A servo motor stands upright on top of a vertical module. A thin shroud hides its front and sides, and the back and top are still open. Datum: the module's back face and the underside of the 24 mm thick motor mount.
- Shroud: 150 mm high, 1.2 mm sheet, 105 mm wide outside. Its sides run 60 mm forward, then slant in to a front 64 mm wide at 76 mm.
- Mount: two M3 threads in its back, 34 mm either side of centre, 12 mm up.
- Motor: its top is at 142 mm. Two cable sockets point backwards through the back face, together 23 mm wide and from 95 to 141 mm up. Their plugs must go in from outside.
- A tug of 20 N on a cable at the top should not bend it more than 2 mm.
- Fitted before the shroud. 150 a year.

Back and top are one sheet with a single bend, so there is no seam at the upper rear edge. It hangs on two screws in the mount and stands free for 138 mm above them, and that sets the thickness. If I take the window's width out over the whole height, 73 mm of 2 mm steel bends 20 × 138³ / (3 × 210,000 × 49) = 1.7 mm under the tug. The shroud's own 1.2 mm would give about 8 mm.

So it is 2 mm S235, laser-cut, folded, tumbled and powder-coated. The outline of the top follows the inside of the shroud with 0.6 mm of play all round. The shroud can then slip over it, paint included. The underside of the top clears the motor by 6 mm.

A window 51 mm high and 28 mm wide leaves the two sockets free, with 2.5 mm either side.

CAD program (CadQuery, mm):

```python
"""Z shroud lid. Back and top of the shroud in one.

Drawn lying on its back: x points down from the underside of the motor mount, z forward from the module's back face.
"""

import cadquery as cq

CLEARANCE = {3: 3.4, 4: 4.5, 5: 5.5, 6: 6.6}  # ISO 273, medium

COVER_PLAY = 0.6  # for bending and paint
THIN = 1.2
THICK = 2
MOUNT_T = 24
SHROUD_LENGTH, SHROUD_HALF, SHROUD_DEPTH = 150, 52.5, 76
INSET = THIN + COVER_PLAY
LID_TOP = SHROUD_DEPTH - INSET
LID_SCREWS = [(-MOUNT_T / 2, y) for y in (-34, 34)]
LID_WINDOW = (-142, -91, -14, 14)  # for the motor's sockets

# Outline of the lid, seen along x
outline = (
    cq.Workplane("YZ")
    .polyline([
        (SHROUD_HALF, -THICK - INSET),
        (SHROUD_HALF, 60),
        (32, SHROUD_DEPTH),
        (-32, SHROUD_DEPTH),
        (-SHROUD_HALF, 60),
        (-SHROUD_HALF, -THICK - INSET),
    ])
    .close()
    .offset2D(-INSET, "intersection")
    .extrude(-SHROUD_LENGTH)
)

x0, x1, y0, y1 = LID_WINDOW
window = (
    cq.Workplane("XY")
    .center((x0 + x1) / 2, (y0 + y1) / 2)
    .rect(x1 - x0, y1 - y0)
    .extrude(-THICK)
    .edges("|Z")
    .fillet(2)
)

# Folded sheet
lid = (
    cq.Workplane("XZ")
    .polyline([
        (-SHROUD_LENGTH, LID_TOP),
        (-SHROUD_LENGTH, -THICK),
        (0, -THICK),
        (0, 0),
        (-SHROUD_LENGTH + THICK, 0),
        (-SHROUD_LENGTH + THICK, LID_TOP),
    ])
    .close()
    .extrude(SHROUD_HALF, both=True)
    .edges("|Y and <X and <Z")
    .fillet(2 * THICK)
    .edges(cq.selectors.NearestToPointSelector((-SHROUD_LENGTH + THICK, 0, 0)))
    .fillet(THICK)
    .intersect(outline)
    .cut(window)
)

# Screw holes
lid = (
    lid.copyWorkplane(cq.Workplane("XY"))
    .pushPoints(LID_SCREWS)
    .hole(CLEARANCE[3], THICK)
)

result = lid
```
